Three motor leads, 1.9 thick, come up in the middle of a turning hub, right under a flywheel at 20,000 rpm. They need protection, and their socket needs holding. Datum: the floor of the hub's 31 bore, on its axis.

The wheel is 12 wide along x, 70 across, and its lowest point is at 10.5. The cage's feet close the bore at 12.5, wherever x is beyond ±7.5. The socket stands on the floor at x = −11.3: 4.4 along x, 9 along y, 11.5 high, with a foot 10.5 long and 2 high. The mating plug's flange, 5.9 × 10.5, fills the last millimetre under the cage. The leads reach the socket from the axis at about 6 high. A slot in the floor, 16 along y and 4.8 wide, holds a stub, 4 × 6, in its middle. The hub turns at up to 33 rad/s and reverses sharply. Ten a year, fitted without tools.

The guard is a plug that fills the bore, with hollows for whatever has to pass. Tunnel, pockets and peg would be awkward to mill at this size, so it is sintered from PA12.

It is 30.6 across and 12.1 high, so it drops in with 0.2 of play all round and 0.4 in height, and the cage's feet shut it in without screws. A peg of 4.4 reaches into the free end of the floor's slot and stops it from turning when the hub reverses.

Sintering holds only about ±0.3. Sideways the play adds up to 0.4 and allows for that. In height 0.2 would be too little: a guard drawn 12.3 high can come out at 12.6, and keeps the cage off its seat. So the top lies at 12.1 and the floor of the flange's recess at 11.1, each 0.4 below what closes over it, and the recess for the socket's foot is 2.4 high. At the worst 0.1 is left at each. A guard that comes out low can lift by 0.7, and still clears the wheel by 0.8.

A tunnel 6.4 wide and 7.5 high leads the wires from the axis to the socket. Over it runs a channel 15 wide for the wheel, with 1.8 of air under the rim. That leaves a roof of 1.2 between wires and wheel.

The socket's pocket is wider at the bottom, so it traps the socket's foot, and it opens at the top for the plug's flange.

CAD program (CadQuery, mm):

```python
"""Lead guard. Roofs the motor leads under the flywheel, and sets their socket under the plug. A peg in the hub's slot clocks it.

The origin is the flywheel's centre, on the hub's axis; the floor of the hub's bore lies at z = -45.5.
"""

import cadquery as cq

LEAD = 0.5
ARM_FROM = 7.5
FOOT_Z = -33
LEAD_S = 11.3
LEAD_Z = -34
LEAD_PLUG = (9, 4.4)
LEAD_PLUG_R = 1.5
LEAD_FLANGE = 0.75
LEAD_FOOT_H = 2
LEAD_PLAY = 0.2
GUARD_LIFT = 0.4  # play in height, of which sintering can take 0.3
GUARD_CHANNEL_Z, GUARD_TUNNEL_W, GUARD_TUNNEL_Z, GUARD_PEG_H = -36.8, 6.4, -38, 2
HUB_BORE = 31
HUB_WEB_Z = (-48, -45.5)
FORK = (16, 4.8)
SLIP_STUB_D = 6
UP = (True, True, False)


def lead_outline(gap=0, wings=0):
    """The section of the spin motor's plug and socket."""
    return (
        cq.Sketch()
        .rect(LEAD_PLUG[0] + 2 * (gap + wings), LEAD_PLUG[1] + 2 * gap)
        .vertices()
        .fillet(LEAD_PLUG_R + gap)
    )


floor, top = HUB_WEB_Z[1], FOOT_Z - GUARD_LIFT
socket = cq.Plane(origin=(-LEAD_S, 0, floor), xDir=(0, 1, 0), normal=(0, 0, 1))

body = (
    cq.Workplane("XY", origin=(0, 0, floor))
    .circle(HUB_BORE / 2 - LEAD_PLAY)
    .extrude(top - floor)
    .faces("<Z")
    .chamfer(LEAD)
)
peg = (
    cq.Workplane("XY", origin=(0, (FORK[0] - FORK[1]) / 2, floor))
    .circle(FORK[1] / 2 - LEAD_PLAY)
    .extrude(-GUARD_PEG_H)
)
tunnel = cq.Workplane("XY", origin=(-LEAD_S, 0, floor)).box(
    LEAD_S + SLIP_STUB_D / 2 + 1, GUARD_TUNNEL_W, GUARD_TUNNEL_Z - floor, centered=(False, True, False)
)
channel = cq.Workplane("XY", origin=(0, 0, GUARD_CHANNEL_Z)).box(
    2 * ARM_FROM, HUB_BORE, top - GUARD_CHANNEL_Z, centered=UP
)
recess = cq.Workplane("XY", origin=(-LEAD_S, 0, LEAD_Z - GUARD_LIFT)).box(
    LEAD_S, LEAD_PLUG[0] + 4 * LEAD_FLANGE, FOOT_Z - LEAD_Z, centered=UP
)
plug = cq.Workplane(socket).placeSketch(lead_outline(LEAD_PLAY)).extrude(top - floor)
foot = cq.Workplane(socket).placeSketch(lead_outline(LEAD_PLAY, LEAD_FLANGE)).extrude(LEAD_FOOT_H + GUARD_LIFT)

result = body.union(peg).cut(tunnel).cut(channel).cut(recess).cut(plug).cut(foot)
```
